Each supply lead of a 180 V motor ends at a brass brush guide, and this part joins the two.

The guide is a rectangular tube, 7 x 10 mm outside with 0.8 mm corners, pointing at the motor's axis. Its bare nose runs from 24 mm radius, where its plastic holder ends in a flat face 15.4 mm across, in to 20.5 mm. The part goes on over the nose from inside and is soldered there. The lead's conductor is 1.6 mm across. It arrives square to the guide, parallel to its 7 mm side, and should be gripped 10 to 15 mm from the guide's centre, clear of the holder.

The commutator turns at 19 mm radius, so keep everything beyond 22 mm. Current is 1.35 A, 2.6 A at starts. The lead is clamped elsewhere and doesn't pull. We use 24,000 a year.

The joint should hold its place before the solder does. I therefore give the terminal a window, 7.1 x 10.1 mm, that slips over the guide's nose and lies flat on the holder. A 2 mm rim all round makes it 11 x 14 mm, with only its corners past the holder's face, and gives solder a full ring to wet.

Brass C260 at 0.5 mm solders to the guide readily, blanks cleanly and curls without cracking. A 3 mm wide tail carries 1.5 mm² of metal, ample for 2.6 A. It runs out to 15 mm from the centre, where its last 5 mm curl into a barrel of 1.8 mm bore for the conductor.

The barrel stands on the side away from the holder, yet still keeps over 23 mm from the axis, because it sits out to the side. One tool pierces and blanks the flat part, and the barrel is curled afterwards.

The model, in CadQuery:

```python
"""Lead terminal. A window that goes on the guide's nose, and a tail with a crimp barrel.

The origin is on the guide's centre line, in the face that lies on the holder, 24 mm from the motor's axis; z points towards that axis.
"""

import cadquery as cq

BRUSH_T = 6
BRUSH_W = 9
GUIDE_WALL = 0.5
GUIDE_T, GUIDE_W = BRUSH_T + 2 * GUIDE_WALL, BRUSH_W + 2 * GUIDE_WALL
GUIDE_CORNER = 0.8
TERMINAL_T, TERMINAL_RIM, TERMINAL_PLAY, TERMINAL_CORNER = 0.5, 2, 0.1, 1.5
TAIL_END, TAIL_W, BARREL_L, BARREL_R, BARREL_ANGLE, BARREL_LIP = 15, 3, 5, 0.9, 270, 0.6

window = (
    cq.Workplane("XY")
    .rect(GUIDE_T + TERMINAL_PLAY, GUIDE_W + TERMINAL_PLAY)
    .extrude(TERMINAL_T)
    .edges("|Z")
    .fillet(GUIDE_CORNER)
)
tail = cq.Workplane("XY", origin=(-TAIL_END, -TAIL_W, 0)).box(TAIL_END, TAIL_W, TERMINAL_T, centered=False)
wing = (
    cq.Workplane("XZ")
    .moveTo(-TAIL_END, 0)
    .rect(BARREL_L, TERMINAL_T, centered=False)
    .revolve(BARREL_ANGLE, (0, TERMINAL_T + BARREL_R), (1, TERMINAL_T + BARREL_R))
)
lip = cq.Workplane(
    "XY", origin=(-TAIL_END, -BARREL_R - TERMINAL_T, TERMINAL_T + BARREL_R - BARREL_LIP)
).box(BARREL_L, TERMINAL_T, BARREL_LIP, centered=False)

terminal = (
    cq.Workplane("XY")
    .rect(GUIDE_T + 2 * TERMINAL_RIM, GUIDE_W + 2 * TERMINAL_RIM)
    .extrude(TERMINAL_T)
    .edges("|Z")
    .fillet(TERMINAL_CORNER)
    .union(tail)
    .cut(window)
    .union(wing)
    .union(lip)
)

result = terminal
```
